This lid covers a round cleaning robot and holds its lift-out container down against 4 N from its seals. Measured from the body's centre and the flat deck below, the surrounding rim is 153 mm in radius and 4.5 high; two 2.5 mm hinge pins lie 139 ahead and 0.7 below the deck, each crossing a 6.4 gap at 20 either side, between ears 5 wide and 2.1 high; from 135 ahead the deck is open 47 to either side, for the lugs and the open lid's edge, and ribs there, whose faces lie 0.8 ahead of the pins, stop the lid upright; two key caps, the halves of an oval 15 × 36, come through 87 ahead; an 8 × 3 magnet sits in the deck 40 left and 131 behind; and a finger scoop 40.8 wide breaks the rear rim, whose outer radius is 157.5. The container is level with the deck, but its door hinge stands 1 higher within 37 of the centre, and a filler plug 1.2 higher within 16 of 70 right, 88 behind; it opens 90 degrees by hand, in plain view; 100,000 a year.

The lid is a wide visible disc in a shallow recess, so stiffness must come from its own thickness: ribs low enough to fit add only about 4% across the middle. I mould it in PC-ABS, which gives a glossy face and tough hinge lugs. The disc is 292 mm across and 3.2 thick, flush with the rim. Under it, two rings and five spokes, 1.2 high, end 0.1 above the deck and keep the container on its seals. They stay outside a radius of 54, clear of the door's hinge, pass beside the filler plug, and leave out the spoke that would cross the keys.

Two lugs, 6 wide, enter the gaps between the ears, with 2.7 mm holes for the pins. Pockets clear the ears, and a thickened pad ties the lugs to the disc and meets the stop ribs when the lid is upright. At the rear a 40 mm tab carries the rim's profile across the scoop and gives the finger an edge to lift. A boss beside it holds a second 8 × 3 magnet against the one in the deck.

The part in FreeCAD (millimetres):

```python
"""Lid. Heights are from the ground, with the deck at DECK_Z; the robot's nose points to -y, and its left is +x."""

import FreeCAD as App
import Part
from FreeCAD import Vector
from math import radians, sin, tan

DRAFT = 1
WALL = 2
HEIGHT = 76
SKIN_R, SKIN_Z, SKIN_LEAN = 158.9, 30, 1.75  # the robot's side wall: its radius at the height SKIN_Z, and its draft
RIM_R, GROOVE_R = 155, 153.2
LID_R, LID_SKIRT_Z, LID_WALL = 146, 72.3, 3.2
DECK_Z = 71.5
KEYS_Y, KEYS_WIDTH, KEYS_LENGTH = -87, 15, 36
HINGE_Y = -139
HINGE_Z = 70.8
HINGE_X = 20
HINGE_PIN = (2.5, 16)
LUG_WIDTH = 6
EAR_WIDTH = 5
EARS_X = [HINGE_X + s * (LUG_WIDTH / 2 + 0.2 + EAR_WIDTH / 2) for s in (-1, 1)]
TAB_WIDTH = 40
CATCH_AT, MAGNET, LID_PLAY = (40, 131), (8, 3), 0.1  # the pair holds 12 N; the seals lift the lid with 4

X, Z = Vector(1, 0, 0), Vector(0, 0, 1)


def skin_r(z):
    return SKIN_R - (z - SKIN_Z) * tan(radians(SKIN_LEAN))


def outline(*corners):
    """A polygon; a third number rounds that corner."""
    points = [Vector(c[0], c[1], 0) for c in corners]
    edges, ends = [], []
    for i, corner in enumerate(corners):
        p = points[i]
        if len(corner) == 2:
            ends.append((p, p))
            continue
        r = corner[2]
        a = (points[i - 1] - p).normalize()
        b = (points[(i + 1) % len(points)] - p).normalize()
        half = a.getAngle(b) / 2
        start, end = p + a * (r / tan(half)), p + b * (r / tan(half))
        middle = p + (a + b).normalize() * (r / sin(half) - r)
        edges.append(Part.Arc(start, middle, end).toShape())
        ends.append((start, end))
    for i in range(len(ends)):
        edges.append(Part.LineSegment(ends[i - 1][1], ends[i][0]).toShape())
    return Part.Face(Part.Wire(Part.sortEdges(edges)[0]))


def drafted(x0, x1, y0, y1, wide, narrow):
    """The rectangle at the height wide, leaning in toward the height narrow."""
    wires = []
    for z in (wide, narrow):
        d = abs(z - wide) * tan(radians(DRAFT))
        wires.append(Part.makePolygon([
            Vector(x0 + d, y0 + d, z), Vector(x1 - d, y0 + d, z),
            Vector(x1 - d, y1 - d, z), Vector(x0 + d, y1 - d, z), Vector(x0 + d, y0 + d, z)]))
    return Part.makeLoft(wires, True, True)


def turned(*profile):
    """A profile in (radius, z), revolved about z, with its seam at the front."""
    face = outline(*profile)
    face.Placement = App.Placement(Vector(), App.Rotation(Z, -90) * App.Rotation(X, 90))
    return face.revolve(Vector(), Z, 360)


def rod(x, y, d, z0, z1):
    return Part.makeCylinder(d / 2, z1 - z0, Vector(x, y, z0))


def cross_rod(y, z, d, x0, x1):
    return Part.makeCylinder(d / 2, x1 - x0, Vector(x0, y, z), X)


def both_sides(*solids):
    return [*solids, *(solid.mirror(Vector(), X) for solid in solids)]


def keys_hole(gap, z0, z1):
    r = KEYS_WIDTH / 2 + gap
    y0 = KEYS_Y - (KEYS_LENGTH - KEYS_WIDTH) / 2
    y1 = KEYS_Y + (KEYS_LENGTH - KEYS_WIDTH) / 2
    wire = Part.Wire([
        Part.LineSegment(Vector(r, y0, z0), Vector(r, y1, z0)).toShape(),
        Part.Arc(Vector(r, y1, z0), Vector(0, y1 + r, z0), Vector(-r, y1, z0)).toShape(),
        Part.LineSegment(Vector(-r, y1, z0), Vector(-r, y0, z0)).toShape(),
        Part.Arc(Vector(-r, y0, z0), Vector(0, y0 - r, z0), Vector(r, y0, z0)).toShape(),
    ])
    return Part.Face(wire).extrude(Vector(0, 0, z1 - z0))


def hinge_holes(d):
    return both_sides(cross_rod(HINGE_Y, HINGE_Z, d, EARS_X[0] - EAR_WIDTH / 2 - 0.2, EARS_X[1] + EAR_WIDTH / 2 + 0.2))


def hinge_lug():
    r = HINGE_PIN[0] / 2 + 1.8
    body = drafted(HINGE_X - LUG_WIDTH / 2, HINGE_X + LUG_WIDTH / 2, HINGE_Y - r, HINGE_Y + r, HEIGHT - 1, 60)
    above = Part.makeBox(2 * LUG_WIDTH, 4 * r, HEIGHT - HINGE_Z, Vector(HINGE_X - LUG_WIDTH, HINGE_Y - 2 * r, HINGE_Z))
    barrel = cross_rod(HINGE_Y, HINGE_Z, 2 * r - 0.1, HINGE_X - LUG_WIDTH, HINGE_X + LUG_WIDTH)
    return body.common(above.fuse(barrel)).removeSplitter()


def lid_tab():
    """Carries the rim across the scoop, and is what a finger lifts."""
    top = LID_SKIRT_Z + WALL
    side = turned((LID_R - 1, LID_SKIRT_Z), (LID_R - 1, top), (GROOVE_R + 1.1, top, 0.5), (RIM_R, HEIGHT, 0.8), (skin_r(HEIGHT), HEIGHT, 1.6), (skin_r(LID_SKIRT_Z), LID_SKIRT_Z))
    return side.common(drafted(-TAB_WIDTH / 2, TAB_WIDTH / 2, 100, 170, LID_SKIRT_Z, HEIGHT + 1))


under = HEIGHT - LID_WALL
lid = turned((0, HEIGHT), (LID_R - 0.1, HEIGHT, 0.5), (LID_R, LID_SKIRT_Z), (LID_R - WALL, LID_SKIRT_Z), (LID_R - WALL, under), (0, under))
lid = lid.fuse(lid_tab()).removeSplitter()

# Ribs keep the container on its seals, a pad stiffens the hinge, and the magnet's boss rests on the deck
ribs_z = DECK_Z + LID_PLAY
ribs = []
for r in (130, 55):
    ribs.append(rod(0, 0, 2 * (r + 0.7), ribs_z, under).cut(rod(0, 0, 2 * (r - 0.7), ribs_z, under)))
for angle in (-30, 30, 90, 150, 210):
    rib = Part.makeBox(75, 1.4, under - ribs_z, Vector(92.5 - 75 / 2, -0.7, ribs_z))
    ribs.append(rib.rotated(Vector(), Z, angle))
pad = [(EARS_X[1], -150), (EARS_X[1], HINGE_Y + 4.5), (42, HINGE_Y + 4.5), (24, -116)]
pad_face = outline(*pad, *[(-x, y) for x, y in pad[::-1]])
pad_face.translate(Vector(0, 0, ribs_z))
ribs.append(pad_face.extrude(Vector(0, 0, under - ribs_z)).common(rod(0, 0, 2 * LID_R - 0.3, ribs_z, under)))
ribs = ribs[0].multiFuse(ribs[1:]).removeSplitter()
lid = lid.fuse(ribs).removeSplitter()
lid = lid.fuse(rod(*CATCH_AT, MAGNET[0] + 3, DECK_Z, under)).removeSplitter()

lid = lid.cut(keys_hole(0.4, DECK_Z, HEIGHT))
lid = lid.cut(rod(*CATCH_AT, MAGNET[0] + 0.1, DECK_Z, DECK_Z + MAGNET[1]))
for x in EARS_X:
    slot = Part.makeBox(EAR_WIDTH + 0.4, 7.2, under + 1 - DECK_Z, Vector(x - EAR_WIDTH / 2 - 0.2, HINGE_Y + 0.4 - 3.6, DECK_Z))
    for solid in both_sides(slot):
        lid = lid.cut(solid)
lid = lid.removeSplitter()

lid = lid.multiFuse(both_sides(hinge_lug())).removeSplitter()
for hole in hinge_holes(HINGE_PIN[0] + 0.2):
    lid = lid.cut(hole)

result = lid.removeSplitter()
Part.show(result)
```
